This piece joins two servos in a small desktop robot arm: it turns on the base servo's horn and carries the shoulder servo.

Datum: centre of the base horn's face, Z up, X forward.

- Base horn: 20.5 mm across, four M2 threads 4 mm deep on a 16 mm circle, centre recess 6 mm wide with 1 mm free depth.
- Shoulder servo: lies on its side, output axis along Y at z = 17.25. Its case spans x = -35.25 to 11.25 and starts at z = 3. Its lower M2.5 threads are at x = 8 and -32, z = 6.25, on both sides, in corner steps whose faces are at y = ±14.
- Horn and idler, 20.5 mm across, turn on the shoulder axis outside y = ±14.5.
- The arm's cheeks swing just outside y = ±19, from 40° back to 135° forward of upright. Arcs inside them stand in to y = ±17.7; with the arm upright these lie behind x = -2, from the shoulder axis to 12 mm above it, and end 17 mm from the axis.
- Load: 1.5 N m at stall about either axis.
- Indoor use, 1,500 a year.

The servo's underside is only 3 mm above the horn, so the floor is 3 mm thick and the screw heads must vanish into it. Counterbores 1.85 mm deep take the 1.6 mm heads of M2 screws. A 5.8 mm spigot centres the plate in the horn's recess.

At stall the cradle tips over the horn's rim. The farthest screw then pulls 1500 × 18.25 / 548 = 50 N, which is light for M2.

Four side tabs reach into the case's corner steps and take the M2.5 screws. Their outer faces are at y = ±16.7, so heads 2.1 mm high end at 18.8, inside the swinging cheeks. The cheeks' arcs reach further in but stop short of the heads: at 135° forward their nearest corner is 4.4 mm from a front screw's axis, 1.9 mm clear of its 5 mm head. Round cuts in the tabs clear horn and idler. End walls 2.6 mm thick at the foot hold the case lengthwise with 0.1 mm of play.

PC-ABS is injection moulded, which pays at 1,500 a year. A core forms the inside from above, and two slides form the tabs' outsides and their holes.

The model, in CadQuery:

```python
"""Shoulder cradle. Origin on the face of the base horn."""

import math
import cadquery as cq

DRAFT = 1
FINE_DRAFT = 0.6
SLIP, NIP = 0.1, 0.05  # play a side round a servo, and where its screws draw walls or cheeks in
LEAD_IN = 0.4
CLEAR_2 = 2.2
CLEAR_25 = 2.7
SINK_D = 4.3
SPIGOT_H = 0.8
BIG_NOSE, BIG_TAIL, BIG_HALF, BIG_FACE, BIG_HORN = 11.25, 35.25, 14.25, 17, 19  # Dynamixel XL430
BIG_HORN_D = 20.5
BIG_CIRCLE = 16
BIG_STEP = 3
BIG_NICHE = 3.4
NICHE_Z = BIG_FACE - BIG_STEP
BIG_HOLES = [(x, y) for x in (8, -32) for y in (-11, 11)]
BIG_WELL = 6
DECK = 5.5
CRADLE_Z, CRADLE_T, CRADLE_HALF, CRADLE_TOP = DECK + BIG_FACE + BIG_HORN, 3, 18.5, 52.3
CRADLE_SINK = 1.85
J2_Z = CRADLE_Z + CRADLE_T + BIG_HALF  # shoulder axis above the table
CRADLE_NOSE, CRADLE_TAIL, TAB_OUT = 14, -38, 16.7
FAR = 60


def lean(depth, angle=DRAFT):
    return depth * math.tan(math.radians(angle))


def flank(y):
    """Workplane (x, z) at y; it faces -Y."""
    return cq.Workplane("XZ", origin=(0, y, 0))


def from_above(z):
    return cq.Workplane(cq.Plane(origin=(0, 0, z), xDir=(1, 0, 0), normal=(0, 0, -1)))


def seat(mouth, length, width, depth):
    """A servo's seat, of these sizes at its floor, with draft and a lead-in."""
    draft = lean(depth, FINE_DRAFT)
    pocket = mouth.rect(length + 2 * draft, width + 2 * draft).extrude(depth, taper=FINE_DRAFT)
    grow = draft + LEAD_IN
    return pocket.union(mouth.rect(length + 2 * grow, width + 2 * grow).extrude(LEAD_IN + 0.1, taper=45, combine=False))


def spigot(diameter):
    """The pilot that centres a plate in its horn."""
    return cq.Workplane("XY").circle(diameter / 2).extrude(-SPIGOT_H).edges("<Z").chamfer(LEAD_IN)


top, axis = CRADLE_TOP - CRADLE_Z, J2_Z - CRADLE_Z
tab_top = axis + BIG_HOLES[0][1] + BIG_NICHE - 0.15


def tab(x, wall):
    s = math.copysign(1, x)
    return (
        flank(TAB_OUT)
        .polyline([(x - s * (BIG_NICHE - 0.2), CRADLE_T), (wall, CRADLE_T), (wall, tab_top), (x - s * (BIG_NICHE - 0.35), tab_top)])
        .close()
        .extrude(2 * TAB_OUT)
        .edges("|Y").edges(">Z").edges("<X" if s > 0 else ">X")
        .fillet(1)
    )


# tabs that reach into the corners of the servo
tabs = tab(BIG_HOLES[0][0], BIG_NOSE + 1).union(tab(BIG_HOLES[2][0], -BIG_TAIL - 1))
tabs = tabs.cut(seat(from_above(tab_top), 2 * FAR, 2 * (NICHE_Z + NIP), tab_top - CRADLE_T))

plate = (
    cq.Workplane("XY")
    .center((CRADLE_TAIL + CRADLE_NOSE) / 2, 0)
    .sketch()
    .rect(CRADLE_NOSE - CRADLE_TAIL, 2 * CRADLE_HALF)
    .vertices()
    .fillet(1)
    .finalize()
    .placeSketch(cq.Sketch().rect(CRADLE_NOSE - CRADLE_TAIL, 2 * CRADLE_HALF).vertices().fillet(1))
    .extrude(CRADLE_T, taper=DRAFT)
) if False else (
    cq.Workplane("XY", origin=((CRADLE_TAIL + CRADLE_NOSE) / 2, 0, 0))
    .placeSketch(cq.Sketch().rect(CRADLE_NOSE - CRADLE_TAIL, 2 * CRADLE_HALF).vertices().fillet(1))
    .extrude(CRADLE_T, taper=DRAFT)
)
cradle = plate.union(tabs)

for x0, x1 in ((BIG_NOSE + SLIP, CRADLE_NOSE - lean(CRADLE_T)), (CRADLE_TAIL + lean(CRADLE_T), -BIG_TAIL - SLIP)):
    cradle = cradle.union(
        flank(TAB_OUT)
        .polyline([(x0, CRADLE_T), (x1, CRADLE_T), (x1 - lean(top - CRADLE_T), top), (x0 + lean(top - CRADLE_T), top)])
        .close()
        .extrude(2 * TAB_OUT)
        .edges("|Y").edges(">Z")
        .fillet(0.6)
    )

for y in (FAR + NICHE_Z, -NICHE_Z):  # room for horn and idler
    cradle = cradle.cut(flank(y).center(0, axis).circle(BIG_HORN_D / 2 + 0.25).extrude(FAR))

cradle = cradle.cut(
    flank(FAR / 2)
    .pushPoints([(x, axis + y) for x, y in BIG_HOLES if y < 0])
    .circle(CLEAR_25 / 2)
    .extrude(FAR)
)
cradle = cradle.union(spigot(BIG_WELL - 2 * SLIP))

# the four screws of the horn
cradle = (
    cradle.copyWorkplane(cq.Workplane("XY", origin=(0, 0, CRADLE_T)))
    .polarArray(BIG_CIRCLE / 2, 0, 360, 4)
    .cboreHole(CLEAR_2, SINK_D, CRADLE_SINK, CRADLE_T)
)

result = cradle
```
